An 8 mm square key turns this gear to open and close a 100 mm chuck. Distances are radii from the chuck's axis, which the gear's own axis meets at right angles. It drives a bevel ring of 39 teeth, module 1.75 at 34.1 mm, with straight 30° flanks and a pitch line 7.9 mm from the gear's axis there. The ring's tooth tips come within 6.4 mm of that axis at 34 mm, and its rim ends at 35.75 mm. A 6 mm pilot hole, from the chuck's through bore at 16.5 mm out to 23 mm, supports the inner end and a 20 mm bore the outer end, from 36 mm to the chuck's rim. A fixed sleeve, with a notch 8 mm wide for the pilot, ends at 25 mm. A 3.5 mm pin at 42 mm, reaching to 8.3 mm from the gear's axis, must keep the gear in. Key torque reaches 20 N m, and dust falls into the socket. 1,500 a year.

Twice 7.9 mm over module 1.75 gives 9 teeth. At 30° pressure angle and stub height so few teeth aren't undercut; at 20° they would be. At the mean radius of 6.9 mm, 20 N m puts 2.9 kN on the teeth, so the gear is turned from 16MnCr5, cut and case hardened.

The teeth run from 25.8 to 34 mm, clear of the sleeve. A 12.5 mm neck then passes under the ring's tooth tips, at 52 MPa in torsion.

The 19.95 mm head ends at 47.5 mm, inside the rim. A groove 3.8 mm wide and 16 mm in diameter takes the pin and leaves a bearing land on each side. Between groove and socket corner 2.3 mm of steel remains.

The socket is 9 mm deep, with a drilled pocket 1.5 mm deeper where dust can collect under the key.

The model, in CadQuery:

```python
"""Pinion. Its origin is the apex of the bevel cones."""

from math import acos, cos, degrees, pi, radians, sin, tan
import cadquery as cq

PLAY = 0.05
BOLT_CIRCLE = 84
PINION_D = 20
PINION_END = 47.5
SOCKET = 8
SOCKET_DEPTH = 9
MODULE = 1.75
PINION_TEETH = 9
SCROLL_TEETH = 39
PRESSURE = 30
PINION_R, SCROLL_R = MODULE * PINION_TEETH / 2, MODULE * SCROLL_TEETH / 2
ADDENDUM, DEDENDUM = 0.85 * MODULE, 1.05 * MODULE
PILOT_D, PILOT_END, PINION_FACE, PINION_NECK, GROOVE = 6, 17.5, (25.8, 34), (12.5, 36.3), (16, 3.8)
CHAMFER = 0.6


def polar(r, angle):
    return (r * cos(radians(angle)), r * sin(radians(angle)))


def spun(*corners):
    """Revolves an outline of (diameter, z) corners about z."""
    return cq.Workplane("XZ").polyline([(d / 2, z) for d, z in corners]).close().revolve()


def bevel_gaps(gap, apex_distance):
    """A tooth gap, drawn at the pitch circle, tapers toward the cones' apex at the origin."""
    return cq.Solid.makeLoft([gap.scale(size / apex_distance)
                              for size in (PINION_FACE[0] - 1.5, PINION_FACE[1] + 2)], True)


def pinion_blank():
    slope = 2 * (PINION_R + ADDENDUM) / SCROLL_R
    (toe, heel), (neck_d, head), groove = PINION_FACE, PINION_NECK, BOLT_CIRCLE / 2
    pilot_d, body_d = PILOT_D - PLAY, PINION_D - PLAY
    return spun(
        (0, PILOT_END), (pilot_d - 2 * CHAMFER, PILOT_END), (pilot_d, PILOT_END + CHAMFER), (pilot_d, toe),
        (slope * toe, toe), (slope * heel, heel), (neck_d, heel), (neck_d, head),
        (body_d, head), (body_d, groove - GROOVE[1] / 2),
        (GROOVE[0], groove - GROOVE[1] / 2), (GROOVE[0], groove + GROOVE[1] / 2),
        (body_d, groove + GROOVE[1] / 2), (body_d, PINION_END - CHAMFER),
        (body_d - 2 * CHAMFER, PINION_END), (0, PINION_END),
    )


base_r = PINION_R * cos(radians(PRESSURE))
involute = lambda r: tan(acos(base_r / r)) - acos(base_r / r)
half = lambda r: degrees(pi / 2 / PINION_TEETH - involute(PINION_R) + involute(r))
root, tip = PINION_R - DEDENDUM, PINION_R + ADDENDUM + 0.2
flanks = [[polar(r, side * half(r)) for r in (base_r + (tip - base_r) * (k / 5) ** 2 for k in range(6))]
          for side in (-1, 1)]
gap = (
    cq.Workplane("XY", origin=(0, 0, SCROLL_R))
    .spline(flanks[0])
    .lineTo(tip + 0.5, 0)
    .lineTo(*flanks[1][-1])
    .spline(flanks[1][-2::-1], includeCurrent=True)
    .lineTo(*polar(root, half(base_r)))
    .lineTo(*polar(root, -half(base_r)))
    .close()
)
gaps = cq.Workplane(obj=bevel_gaps(gap.val(), SCROLL_R))

pinion = pinion_blank()
for i in range(PINION_TEETH):
    pinion = pinion.cut(gaps.rotate((0, 0, 0), (0, 0, 1), 360 * i / PINION_TEETH))

socket = cq.Workplane("XY", origin=(0, 0, PINION_END))
pinion = (
    pinion
    .cut(socket.rect(SOCKET, SOCKET).extrude(-SOCKET_DEPTH))  # 8 mm key square
    .cut(socket.circle((SOCKET + 0.2) / 2).extrude(-SOCKET_DEPTH - 1.5))
)

result = pinion
```
